This is the roof of a palm-sized quadcopter, behind its nose cover. Datum: midway between the four rotors, on the floor; z up, nose toward -y; mm.

- Frame: edge at z 28.9; screw sockets, bore 3.8, at (±17.6, ±43.7) and (0, 51.5). Bosses seat at z 25.6; 1.4 × 4 screws come from below, heads at z 24.8.
- Rotors at (±41.5, ±29.3) in bores of radius 24.5; the inner walls end at z 25.6.
- Light covers begin at x ±22.5.
- Nose cover: ends at y -13.2; flanks from x ±12.8 at y -55 to ±15.7 at y -13; a tongue 6 wide reaches y -11.6, top at z 47.0. Its feet, at (±15.6, -39.2) and (±17.4, -16), top at z 27.7, must be held down.
- Power button at (0, 31): 5.2 across, flange 7.4, key 0.9 wide toward the nose; flange stops at z 38.
- Barometer foam: seat at (-8, 28.2), z 35.5.
- Icon film 10.6 × 15.8 × 0.25, centred at (0, 6.5, 45.6), pitched 9.5° down to the tail.
- Survives a 1 m fall of the 60 g aircraft.
- 200,000 a year.

The shell has to cover the body and also lead air into four rotors, so its edges grow into fairings that curve down into the bores as bell mouths. The front pair runs forward beside the nose cover, which puts a screw boss at each corner and a fifth at the tail.

It is injection moulded in ABS with walls of about 1 mm, stiff enough for a long roof on five screws. Everything inside hangs straight down, so the core draws out in one direction: 3.4 mm bosses with 1.1 mm pilots, four pegs that end on the nose cover's feet at z 27.7, a collar round the button and a short tube as the foam's seat. A slot beside the button's hole takes its key.

The icon film lies in a recess on a low plinth, with 0.1 mm round it. The gate sits on a small lug under the left wing's edge, so its mark does not show.

The part in CadQuery (millimetres):

```python
"""Upper shell."""

import math
import cadquery as cq

WALL = 1  # covers, in ABS
DRAFT = 1
SEAM = 0.1  # gap between neighbouring covers
ROTOR_X, ROTOR_Y = 41.5, 29.3
BORE_R, RIM_R, RIM_EDGE = 24.5, 29.8, 0.6
SKIRT_Z = 25.6
SEAM_Z = 28.9
CREST_Z = 30.2
SPLIT_X, LUG_Y = 22.5, 47
FAIRING = [(0, 4.1, 29.6), (9, 4.5, 30.6), (18, 5.4, 32.2), (27, 6.4, 34.8), (36, 7.2, 38.2), (45, 7, 40), (54, 5.8, 37.2), (63, 4.4, 33.6),
           (72, 3.3, 31.4), (81, 2.7, 30.2), (90, 2.5, 29.9), (99, 2.7, 30.2), (108, 3.3, 31.2), (117, 3.9, 33), (126, 4.1, 35)]
FAIRING_RISE, FAIRING_COVE, FAIRING_ROOT = 3.2, 1.6, 16
ROOF = [(-62, 11.4, 46.9, 1.0, 16.2), (-50, 11.6, 47.6, 1.2, 16.2), (-38, 11.7, 47.9, 1.4, 16.2), (-26, 11.7, 47.6, 1.6, 16.2), (-13, 11.6, 46.6, 1.8, 16.2),
        (0, 11.5, 44.9, 1.7, 16.2), (12, 11.3, 43, 1.6, 16.1), (24, 11, 40.7, 1.6, 16), (36, 10.6, 38.1, 1.5, 15.9), (48, 10, 35.2, 1.4, 15.6), (60, 9.2, 32, 1.2, 15.2)]
SIDE_BULGE = 0.9
TAIL = [(15.9, 45), (14.4, 51.5), (8.4, 56)]  # corners of the tail, in plan
TAIL_SLOPE = [22, 38, 47]  # lean of its facets above the seam
NOSE_SEAM_Y, NOSE_FOOT_Z = -13, 26.4
CHEEK = [(12.8, -55), (15.7, NOSE_SEAM_Y)]  # in plan, at CHEEK_Z
CHEEK_Z = 34
EARS = [(15.6, -39.2), (17.4, -16)]
EAR_T = 1.3
ICON_AT, ICON_PITCH, ICON_W, ICON_L, ICON_T, ICON_RIM = (0, 6.5, 45.6), -9.5, 10.6, 15.8, 0.25, 1.2
GATE_LUG_W = 3.2
GATE_LUG_Z = 28.7
SHELL_GATE_Y = -3.4
BUTTON_Y = 31
BUTTON_D = 5.2
BUTTON_PLAY = 0.25
COLLAR_Z = 38
SCREW_L = 4
PILOT_D = 1.1
SHELL_BOSS_D = 3.4
SEAT_Z = 24.8
JOINT_Z = 25.6
BOSS_R = 27.9
LUG_BOSS = 121
TAIL_BOSS_Y = 51.5
BOARD_T = 0.8
BOARD_Z = 26.4
BOARD_TOP = BOARD_Z + BOARD_T
SIDES = (1, -1)
LEAN = math.tan(math.radians(DRAFT))


def block(x0, x1, y0, y1, z0, z1):
    return cq.Workplane("XY", origin=(x0, y0, z0)).box(x1 - x0, y1 - y0, z1 - z0, centered=False)


def post(x, y, d, root, tip):
    """A drafted round post, d across at its tip."""
    way = 1 if tip > root else -1
    length = abs(tip - root)
    return cq.Workplane(obj=cq.Solid.makeCone(d / 2 + length * LEAN * 0.7, d / 2, length, cq.Vector(x, y, root), cq.Vector(0, 0, way)))


def on_guard(radius, angle):
    """A place about the rear left rotor; the angle runs from the web toward the fuselage."""
    return ROTOR_X - radius * math.sin(math.radians(angle)), ROTOR_Y - radius * math.cos(math.radians(angle))


def guard_plane(angle):
    """A radial plane of the rear left guard: x is the radius, y the height."""
    way = cq.Vector(*on_guard(1, angle)) - cq.Vector(ROTOR_X, ROTOR_Y)
    return cq.Plane(cq.Vector(ROTOR_X, ROTOR_Y, 0), way, way.cross(cq.Vector(0, 0, 1)))


ROTORS = [(ROTOR_X, -ROTOR_Y), (-ROTOR_X, -ROTOR_Y), (-ROTOR_X, ROTOR_Y), (ROTOR_X, ROTOR_Y)]
SHELL_SCREWS = [(s * x, t * y) for x, y in [on_guard(BOSS_R, LUG_BOSS)] for s in SIDES for t in SIDES] + [(0, TAIL_BOSS_Y)]


def facet(a, b, z, lean):
    """The plane over the plan line a to b at height z, facing to its right, and leaning in by so many degrees as it rises."""
    out = cq.Vector(b[1] - a[1], a[0] - b[0]).normalized()
    return cq.Vector(*a, z), out * math.cos(math.radians(lean)) + cq.Vector(0, 0, math.sin(math.radians(lean)))


def faceted(facets, inset, z0, z1):
    """The body inside these planes and their mirror images."""
    body = block(-80, 80, -80, 80, z0, z1)
    for point, normal in facets:
        p = point - normal * inset
        for s in SIDES[:1 + (abs(normal.x) > 1e-9)]:
            plane = cq.Plane(cq.Vector(s * p.x, p.y, p.z), cq.Vector(-normal.y, s * normal.x, 0), cq.Vector(s * normal.x, normal.y, normal.z))
            body = body.cut(cq.Workplane(plane).rect(500, 500).extrude(300))
    return body


TAIL_LINES = list(zip(TAIL, TAIL[1:] + [(0, TAIL[-1][1])]))


def wing_height(radius, angle):
    """The fairing's crest: it rises toward the fuselage, most at the web, and dies out at the lugs."""
    x, y = on_guard(radius, angle)
    u = (ROTOR_X - x) / (ROTOR_X - FAIRING_ROOT)
    run_out = min(max((FAIRING[-1][0] - angle) / 45, 0), 1)
    along = (0.42 + 0.45 * math.exp(-(y / 19) ** 2)) * run_out ** 2 * (3 - 2 * run_out)
    return CREST_Z + (FAIRING_RISE * u ** 2 + FAIRING_COVE * min(u, 1.25) ** 8) * along


def wing_point(radius, angle, inset):
    """A point of the crest, or of the face that lies inset under it, and the way that the crest runs there."""
    way = cq.Vector(0.02, wing_height(radius + 0.01, angle) - wing_height(radius - 0.01, angle)).normalized()
    return cq.Vector(radius + way.y * inset, wing_height(radius, angle) - way.x * inset), way


def bell_mouth(angle, width, inset):
    lip = cq.Vector(BORE_R + inset, SKIRT_Z)
    crest, way = wing_point(BORE_R + width, angle, inset)
    return cq.Edge.makeBezier([lip, lip + cq.Vector(0.02, 0.5) * (crest.y - SKIRT_Z), crest - way * (0.55 * (crest.x - lip.x)), crest]), crest


def closed(edges, *corners):
    corners = [cq.Vector(corner) for corner in corners]
    return cq.Wire.assembleEdges([*edges, *(cq.Edge.makeLine(a, b) for a, b in zip(corners, corners[1:]))])


def guard_top(inset):
    """The rear left guard's top with its fairing, solid from below; with an inset, the room under it."""
    lip, foot = (BORE_R + inset, SKIRT_Z), SKIRT_Z - 2
    sections = []
    for angle, width, outer in FAIRING:
        mouth, crest = bell_mouth(angle, width, inset)
        points = [wing_point(BORE_R + width + (outer - BORE_R - width) * k / 5, angle, inset)[0] for k in range(6)]
        top = cq.Edge.makeSpline(points, parameters=list(range(6)))
        section = closed([mouth, top], points[-1], (points[-1].x, foot), (lip[0], foot), lip)
        sections.append(section.moved(guard_plane(angle).location))
    end = [facet((1, LUG_Y), (0, LUG_Y), SEAM_Z, DRAFT), facet((1, LUG_Y), (0, LUG_Y), CREST_Z - 0.75, 42)]
    quarter = block(0, 80, 0, 80, 0, 60)
    fairing = cq.Workplane(obj=cq.Solid.makeLoft(sections)).intersect(faceted(end, inset, 0, 60).intersect(quarter))

    mouth, crest = bell_mouth(0, FAIRING[0][1], inset)
    rim, edge = RIM_R - inset, max(RIM_EDGE - inset, 0)
    corner = [cq.Edge.makeLine(crest, cq.Vector(rim - edge, crest.y))]
    if edge > 0:
        corner.append(cq.Edge.makeTangentArc(cq.Vector(rim - edge, crest.y), cq.Vector(1, 0), cq.Vector(rim, crest.y - edge)))
    profile = closed([mouth, *corner], (rim, crest.y - edge), (rim, foot), (lip[0], foot), lip)
    face = cq.Face.makeFromWires(profile.moved(guard_plane(0).location))
    ring = cq.Solid.revolve(face, FAIRING[-1][0] - 360.0, cq.Vector(ROTOR_X, ROTOR_Y, 0), cq.Vector(ROTOR_X, ROTOR_Y, -1))
    return fairing.union(cq.Workplane(obj=ring).intersect(quarter))


def fuselage(inset):
    """Roof and flanks from nose to tail, solid from below; with an inset, the room in it."""
    sections = []
    for y, x, z, crown, half in ROOF:
        x, z, half = x - 0.85 * inset, z - 0.85 * inset, half - inset
        foot = 20 - inset
        flank = [(half, y, SEAM_Z), ((half + x) / 2 + SIDE_BULGE * (z - SEAM_Z) / 18 + 0.05 - 0.2 * inset, y, (SEAM_Z + z) / 2), (x, y, z)]
        other = [(-a, b, c) for a, b, c in flank[::-1]]
        roof = [flank[-1], (0, y, z + crown - 0.18 * inset), other[0]]
        arcs = [cq.Edge.makeSpline([cq.Vector(p) for p in points], parameters=[0, 1, 2]) for points in (flank, roof, other)]
        sections.append(closed(arcs, other[-1], (-half - 0.15, y, foot), (half + 0.15, y, foot), flank[0]))
    return cq.Workplane(obj=cq.Solid.makeLoft(sections))


def shell_body(inset):
    """Fuselage behind the nose seam, with the four fairings."""
    tail = faceted([facet(a, b, SEAM_Z, lean) for (a, b), lean in zip(TAIL_LINES, TAIL_SLOPE)], inset, 0, 60)
    plan = faceted([facet(a, b, SEAM_Z, -DRAFT) for a, b in TAIL_LINES], inset - 0.05, 0, 60)
    reach = SPLIT_X + 1 + inset
    wings = (
        guard_top(inset)
        .intersect(block(0, reach, -1, 80, 0, 60))
        .mirror("YZ", union=True)
        .mirror("XZ", union=True)
    )
    return (
        fuselage(inset)
        .intersect(tail)
        .intersect(plan)
        .intersect(block(-80, 80, NOSE_SEAM_Y - 2 - inset, 80, 0, 60))
        .union(wings)
    )


def under_seam():
    """All below the covers' edges: the seam outside, the skirts in the guards."""
    skirts = cq.Workplane("XY", origin=(0, 0, SKIRT_Z)).pushPoints(ROTORS).circle(BORE_R + 2.6).extrude(40 - SKIRT_Z)
    return block(-90, 90, -90, 90, 0, SEAM_Z).cut(skirts)


PITCH = math.radians(ICON_PITCH)
ICON_PLANE = cq.Plane(cq.Vector(*ICON_AT), cq.Vector(1, 0, 0), cq.Vector(0, -math.sin(PITCH), math.cos(PITCH)))


def nose_opening():
    """The room that the nose cover takes from the shell."""
    return faceted([facet(*CHEEK, CHEEK_Z, DRAFT)], -SEAM, 0, 60).intersect(block(-30, 30, -70, NOSE_SEAM_Y, 0, 60))


BAROMETER_FOAM = (6, 6, 8)  # stuck to its seat in the shell; its bare, open face lies on the barometer and keeps the draught off it
BAROMETER_AT, FOAM_SEAT_D = (-8, 28.2), 4.8
FOAM_SEAT_Z = BOARD_TOP + BAROMETER_FOAM[2] + 0.3

shell = (
    shell_body(0)
    .cut(shell_body(WALL))
    .cut(under_seam())
    .intersect(block(-SPLIT_X + SEAM, SPLIT_X - SEAM, -80, 80, 0, 60))
    .cut(nose_opening())
    .cut(block(-16.3, 16.3, -18, NOSE_SEAM_Y, 34, 60))
)

# Screw bosses, the pegs that hold the nose cover's feet down, the button's collar and the barometer foam's seat
inside = post(0, BUTTON_Y, BUTTON_D + 2 * (BUTTON_PLAY + WALL), 43, COLLAR_Z)
for x, y in SHELL_SCREWS:
    inside = inside.union(post(x, y, SHELL_BOSS_D, 36, JOINT_Z))
for x, y in EARS:
    for s in SIDES:
        inside = inside.union(post(s * x, y, 2, 36, NOSE_FOOT_Z + EAR_T))
foam_seat = post(*BAROMETER_AT, FOAM_SEAT_D, 43, FOAM_SEAT_Z).cut(post(*BAROMETER_AT, FOAM_SEAT_D - 2 * WALL - 0.2, FOAM_SEAT_Z - 1, 44))
gate_lug = block(SPLIT_X - SEAM - WALL, SPLIT_X - SEAM, SHELL_GATE_Y - GATE_LUG_W / 2, SHELL_GATE_Y + GATE_LUG_W / 2, GATE_LUG_Z, 33)
inside = inside.union(foam_seat).union(gate_lug)
shell = shell.union(inside.intersect(shell_body(WALL / 2)))

pilots = (
    cq.Workplane("XY", origin=(0, 0, JOINT_Z - 1))
    .pushPoints(SHELL_SCREWS)
    .circle(PILOT_D / 2)
    .extrude(SEAT_Z + SCREW_L + 0.5 - (JOINT_Z - 1))
)
shell = shell.cut(pilots)

# Plinth and recess of the icon window
plinth = (
    cq.Workplane(ICON_PLANE)
    .workplane(offset=-0.65)
    .sketch()
    .rect(ICON_W + 2 * ICON_RIM + 0.6, ICON_L + 2 * ICON_RIM + 0.6)
    .vertices()
    .fillet(1.8)
    .finalize()
    .extrude(0.65 + ICON_T, taper=25)
)
recess = (
    cq.Workplane(ICON_PLANE)
    .sketch()
    .rect(ICON_W + 2 * SEAM, ICON_L + 2 * SEAM)
    .vertices()
    .fillet(0.7)
    .finalize()
    .extrude(1, taper=-12)
)
shell = shell.union(plinth).cut(recess)

# Button hole, with a slot for its key
button_hole = cq.Workplane("XY", origin=(0, BUTTON_Y, 36)).circle(BUTTON_D / 2 + BUTTON_PLAY).extrude(8)
shell = shell.cut(button_hole).cut(block(-0.7, 0.7, BUTTON_Y - 4.5, BUTTON_Y, 36, COLLAR_Z + 1.4))

result = shell
```
